When a robot's arm overruns its range, a dog on it strikes this piece, which must spoil itself and spare the castings. It sits on a flat cast block with one M10 thread in the middle of the seat. The dog arrives square to the seat and touches at 60 mm from it, on a radius of 197 mm about the arm's axis. There is room for 50 mm across. The drive's peak torque of 17,500 N m must be borne without damage; a full-speed crash brings about 2.7 kJ. Four go into each robot, 1,200 a year.

Two loads set the wall: one that it must bear and one at which it should fold. At 197 mm, 17,500 N m is 89 kN. A tube of 44 mm outside with a 3 mm wall has π × 41 × 3 = 386 mm² of section, so it stands at 230 MPa, under the 335 MPa at which S355 bar of this size yields. I estimate that it folds at about 120 kN; over 33 mm that takes up 4 kJ. This is to be proved by crushing a few.

The cup is 60 mm long and open toward the dog. Its 8 mm floor has an 11 mm hole for the M10 screw. The head stands 10 mm above the floor, which leaves 42 mm for folding.

It is turned and drilled from bar in one chucking. A wall thinner on one side would fold there first and tip the cup over.

The model, in OpenSCAD:

```openscad
// Crush cup.

$fn = 96;

CRUSH_D = 44;
CRUSH_WALL = 3;
CRUSH_L = 60;
CRUSH_FLOOR = 8;
CRUSH_SCREW_CLEARANCE = 11;  // M10

CRUSH_CUP = [
    [CRUSH_SCREW_CLEARANCE / 2, 0],
    [CRUSH_D / 2, 0],
    [CRUSH_D / 2, CRUSH_L],
    [CRUSH_D / 2 - CRUSH_WALL, CRUSH_L],
    [CRUSH_D / 2 - CRUSH_WALL, CRUSH_FLOOR],
    [CRUSH_SCREW_CLEARANCE / 2, CRUSH_FLOOR]
];

rotate_extrude()
    polygon(CRUSH_CUP);
```
